A pipette's plunger needs two stops that the thumb can tell apart: one ends the measured stroke, and one 3 mm lower ends the blow-out. This part is the moving stop between them. Heights count from the bulkhead in the handle.

- The stem comes down from above with an 11.2 mm shoulder, widening to 11.4 mm 10 mm higher. An 8.6 mm nose leads it. The shoulder must be caught at 4.5 mm.
- The bulkhead has a 9.4 mm hole for the nose and takes the final stop.
- A spring, 18 mm outside and 15.6 mm inside, stands on the bulkhead and lifts the part. It must be 13 mm long at rest to give 13.4 N.
- A calibration nut limits the rise at 14.5 mm, with a face from 11.8 to 19.5 mm diameter.
- The surrounding bore is 19.8 mm at its narrowest where the part guides.

The thumb can press with 40 N. An error of 0.1 mm at the first stop is 6.7 µL. Quantity: 100,000 a year.

The spring needs 13 mm of height, but the stem must be caught only 4.5 mm above the bulkhead. A flat washer on the spring cannot do both, so the part is a cup that hangs inside the coil from a flange.

The flange, 19.6 mm across and 1.5 mm thick, rests on the spring and guides in the bore. The cup is 15 mm outside, 0.3 mm clear of the coil all round, and its bore opens to 12 mm for the stem.

Its floor is 1.5 mm thick and stands 3 mm above the bulkhead at rest, which is the blow-out travel. Floor and bulkhead have the same 9.4 mm hole, so at the final stop the floor is squeezed and does not bend: 40 N on 30 mm² is 1.3 MPa.

It is injection moulded in POM, which slides dry and holds its size. The first stop depends on the 10 mm from the flange's top to the floor. One mould half forms both faces, so the parting line adds no error there.

CAD program (OpenSCAD, mm):

```openscad
// Stop sleeve. z = 0 is its underside, which at rest is 3 mm above the bulkhead.
// The Z_ constants are heights above the lower end of the pipette's tip.

$fn = 96;

DRAFT = 0.5;  // also on the plunger's stem
SLOPE = tan(DRAFT);
PLAY = 0.2;
PITCH = 1.5;
TURNS = 9;
OVERRUN = 0.5;
STROKE = 10 * PITCH;
BLOW_OUT = 3;
BULKHEAD_H = 99;
BULKHEAD_T = 2.5;
STOP_BORE = 20;
STEM_D = 11.8;
NOSE_L = 8;
NOSE_BORE = 9.4;
END_CHAMFER = 0.6;
NUT_H = 16.5;
SCREW_L = OVERRUN + NUT_H + TURNS * PITCH;
CAL_SUNK = 11.5;
CAL_TOP = 127.5;
STOP_D = 15;
STOP_WALL = 1.5;
STOP_FILLET = 0.3;
Z_HANDLE = 159;
Z_NUT = Z_HANDLE + BULKHEAD_H - NUT_H;
Z_SPINDLE = Z_NUT - OVERRUN;
Z_FLOOR = Z_HANDLE + BULKHEAD_H + BULKHEAD_T;
Z_STOP = Z_FLOOR + BLOW_OUT;
Z_CAL = Z_HANDLE + CAL_TOP - CAL_SUNK;
Z_STEM = Z_SPINDLE + SCREW_L + OVERRUN;
STOP_H = Z_CAL - Z_STOP;

first_stop = Z_STEM + NOSE_L - STROKE - Z_STOP;

// Radius at height z of a drafted peg or cored hole, d across at the sleeve's top.
function drafted(d, z) = d / 2 - SLOPE * (STOP_H - z);

// Half section of the sleeve: radius in x, height in y.
module profile() {
    flange_z = STOP_H - STOP_WALL;
    fillet_z = flange_z - STOP_FILLET;
    fillet_x = drafted(STOP_D, fillet_z) + STOP_FILLET / cos(DRAFT);
    bore_d = STEM_D + PLAY;
    steps = 12;

    polygon(concat(
        [[NOSE_BORE / 2, 0], [drafted(STOP_D, 0), 0]],
        // fillet under the flange
        [for (i = [0 : steps])
            let (a = 180 - DRAFT - i * (90 - DRAFT) / steps)
            [fillet_x + STOP_FILLET * cos(a), fillet_z + STOP_FILLET * sin(a)]],
        [
            [drafted(STOP_BORE - 2 * PLAY, flange_z), flange_z],
            [STOP_BORE / 2 - PLAY, STOP_H],
            // chamfer at the mouth of the bore
            [bore_d / 2 + END_CHAMFER, STOP_H],
            [bore_d / 2 - END_CHAMFER * sin(DRAFT), STOP_H - END_CHAMFER * cos(DRAFT)],
            [drafted(bore_d, first_stop), first_stop],
            [NOSE_BORE / 2, first_stop]
        ]
    ));
}

difference() {
    rotate_extrude() profile();
    // flat for the gate
    translate([STOP_BORE / 2 - 0.8, -STOP_BORE / 2, -1])
        cube([STOP_BORE, STOP_BORE, STOP_H + 2]);
}
```
